Floor of a benchtop acid machine's main unit. The works are built on it, and their drips must pass it safely. Datum: x from the middle, y back from the plinth's front, z up from the bench.

- Rests at z 48.5 on M4 posts at (±198,20), (±198,272), (0,20).
- Carries 7 kg: M5 pillars (72,46), (186,46), (72,187), (166,187); M4 screws (−172,223), (−70,223), (32,223), (46,156), (46,60), (20,60); M4 stud (64,143).
- Lead grommet, 16 mm: (−200,250).
- Rear connections at y 290, (x,z): M16 necks (173,68), (133,68), (108,94), (3,95), (−91,96), (−98,64); M4 (66,95), (−48,95); 24x12 displays (32,68), (−31,68), each with M3 screws 10 either side, 11 above; D-sub 37 (−156,76); M20 (200,84). A cover starts above z 110.
- Side sheets close it at x ±218.9.
- A terminal bay for the mains is welded onto the floor at x 175 to 214, y 57 to 201.
- Bottles at (−160,116), (−56,116); the front cover drips at y −5. A hood handle's back, leaning back 25°, passes y −8.8 at z 56.
- Tray below: x ±193, y 30 to 288.
- 60 a year.

Acid drips and many fittings call for one tight sheet, so I laser-cut the pan from 1.5 mm 304 and fold it twice, into lip, floor and panel. It is passivated after the side sheets and the terminal bay are welded on.

The front lip stands at y −8, outside the cover's edge at −5, and rises 6 mm above the floor, so drips off the cover land inside. A lip 2 mm higher would touch the hood's handle. The rear panel rises to z 110 and carries every rear connection, so gas and electrical fittings can be piped before any casing is on.

Under each bottle is a 60 mm drain. Elsewhere the drains are slots 6 to 8 mm wide, too narrow for a finger, and all of them lie inside the tray's mouth. Screw holes have normal clearance: 4.5 for M4 and 5.5 for M5. The screws through the floor are set with acid-proof sealant, because the five post holes lie outside the tray. The M16 necks get 16.2 mm holes, because their nuts cover little more than the hole.

The model, in CadQuery:

```python
"""Main pan, built on the brief's datum. The x values below count from the whole machine's left end, where the pan's middle is at MAIN_X."""

import cadquery as cq

T, WALL_T = 1.5, 2  # stainless sheet; cuts reach WALL_T inward from the outer face, and so go right through
SLIP = 0.1  # a cover over its pan
CLEAR = {3: 3.4, 4: 4.5, 5: 5.5, 6: 6.6, 8: 9}
GROMMET_HOLE = 16
NECK_HOLE = 16.2
MAIN_X = 372
MAIN_HALF = 222
ACID_X, ETCH_X = 264, 501  # middles of the two hoods of the main unit
FOOT_H, POST_H = 12, 35
FLOOR_Z = FOOT_H + T
PAN_Z = FLOOR_Z + POST_H
PAN_FRONT = -8
PAN_LIP_Z = 56
MAIN_REAR = 290
PANEL_Z = 110  # top of the service panel
MAIN_POSTS = [(MAIN_X + x, y) for x in (-198, 198) for y in (20, 272)] + [(MAIN_X, 20)]
UNION_EAR = -11
LEAK_DEEP = 12
MAIN_LEAD_HOLE = (172, 250)
DRAIN_D = 60  # under each bottle
MAIN_DRIPS = [(315, 236.5, 250, 7), (315, 247.5, 250, 7), (285, 42, 190, 6), (ETCH_X, 42, 90, 6), (ETCH_X, 67, 60, 8), *[(470, y, 120, 8) for y in (102, 114, 126)]]
BOTTLE_Y = 116
BOTTLE_PITCH = 104
ACID_BOTTLES = [ACID_X - BOTTLE_PITCH / 2, ACID_X + BOTTLE_PITCH / 2]
HEAD_Y = 114
PILLARS = [(-57, -68), (57, -68), (-57, 73), (37, 73)]  # from the nozzle
RELIEF_VALVE, HEAD_UNION, CATCH_POT = (418, 156), (447, 143), (418, 60)  # x, y on the pan, left of the head
POT_D = 40
POT_SENSOR = (CATCH_POT[0] - (POT_D + LEAK_DEEP) / 2, CATCH_POT[1])
PLATE_SCREWS = [(x, 223) for x in (200, 302, 404)]
MANIFOLD = (281, 250)
GAS_INLET, VENT_OUTLET, POT_OUTLET = (545, 68), (MANIFOLD[0], 96), (480, 94)
HIGH_REGULATOR, GAS_CROSS, LOW_REGULATOR, GAS_RELIEF, ADJUSTER = (505, 68), (438, 95), (375, 95), (324, 95), (274, 64)  # 280 kPa for the lift, 10 kPa for purge and flush
PRESSURE_SWITCHES, DISPLAY_CUT, DISPLAY_Z, PRESSURE_SCREWS = [(404, 58), (341, 58)], (24, 12), 10, [(-10, 21), (10, 21)]  # high and low, at their ports' height
MAIN_SIGNAL, MAIN_HEATER = (216, 76), (572, 84)
SIGNAL_CUT = (56, 9)
SIGNAL_PITCH = 63.5
HEATER_THREAD = 20


def pair(middle, pitch):
    return [(middle[0] + side * pitch / 2, middle[1]) for side in (-1, 1)]


def shifted(points, x=0, y=0):
    return [(a + x, b + y) for a, b in points]


def pan_half(half):
    """Half the width of a pan between its sides."""
    return half - 2 * T - SLIP


floor = cq.Workplane("XY", origin=(0, 0, PAN_Z))
panel = cq.Workplane("XZ", origin=(0, MAIN_REAR, 0))


def window(w, h, r, points):
    """Cutters for round-cornered windows in the panel."""
    return panel.pushPoints(points).rect(w, h).extrude(WALL_T).edges("|Y").fillet(r)


# The floor that a unit is built on, with a gutter lip in front and a panel behind.
part = (
    cq.Workplane("YZ")
    .polyline([
        (PAN_FRONT, PAN_LIP_Z),
        (PAN_FRONT, PAN_Z),
        (MAIN_REAR, PAN_Z),
        (MAIN_REAR, PANEL_Z),
        (MAIN_REAR - T, PANEL_Z),
        (MAIN_REAR - T, PAN_Z + T),
        (PAN_FRONT + T, PAN_Z + T),
        (PAN_FRONT + T, PAN_LIP_Z),
    ])
    .close()
    .extrude(pan_half(MAIN_HALF), both=True)
)
part = part.edges("|X").edges(">>Z[1]").fillet(T)  # inside of the bends
part = part.edges("|X").edges("<Z").fillet(2 * T)  # outside of the bends

# Floor
part = (
    part.copyWorkplane(floor)
    .pushPoints(shifted([*MAIN_POSTS, *PLATE_SCREWS, RELIEF_VALVE, CATCH_POT, POT_SENSOR], -MAIN_X))
    .circle(CLEAR[4] / 2)
    .cutBlind(WALL_T)
    .pushPoints(shifted([MAIN_LEAD_HOLE], -MAIN_X))
    .circle(GROMMET_HOLE / 2)
    .cutBlind(WALL_T)
    .pushPoints([(x - MAIN_X, BOTTLE_Y) for x in ACID_BOTTLES])
    .circle(DRAIN_D / 2)
    .cutBlind(WALL_T)
    .pushPoints(shifted(PILLARS, ETCH_X - MAIN_X, HEAD_Y))
    .circle(CLEAR[5] / 2)
    .cutBlind(WALL_T)
    .pushPoints(shifted([HEAD_UNION], UNION_EAR - MAIN_X))
    .circle(4 / 2)
    .cutBlind(WALL_T)
)
for x, y, w, deep in MAIN_DRIPS:
    part = part.pushPoints([(x - MAIN_X, y)]).slot2D(w, deep).cutBlind(WALL_T)

# Service panel
signal = shifted([MAIN_SIGNAL], -MAIN_X)[0]
part = (
    part.copyWorkplane(panel)
    .pushPoints(shifted([GAS_INLET, VENT_OUTLET, POT_OUTLET, ADJUSTER, HIGH_REGULATOR, LOW_REGULATOR], -MAIN_X))
    .circle(NECK_HOLE / 2)
    .cutBlind(WALL_T)
    .pushPoints(shifted([GAS_CROSS, GAS_RELIEF], -MAIN_X))
    .circle(CLEAR[4] / 2)
    .cutBlind(WALL_T)
    .pushPoints([p for x, z in PRESSURE_SWITCHES for p in shifted(PRESSURE_SCREWS, x - MAIN_X, z)])
    .circle(CLEAR[3] / 2)
    .cutBlind(WALL_T)
    .pushPoints(pair(signal, SIGNAL_PITCH))
    .circle(CLEAR[3] / 2)
    .cutBlind(WALL_T)
    .pushPoints(shifted([MAIN_HEATER], -MAIN_X))
    .circle((HEATER_THREAD + 0.2) / 2)
    .cutBlind(WALL_T)
    .cut(window(*DISPLAY_CUT, 1, shifted(PRESSURE_SWITCHES, -MAIN_X, DISPLAY_Z)))
    .cut(window(*SIGNAL_CUT, 2, [signal]))  # D-sub 37
)

result = part
```
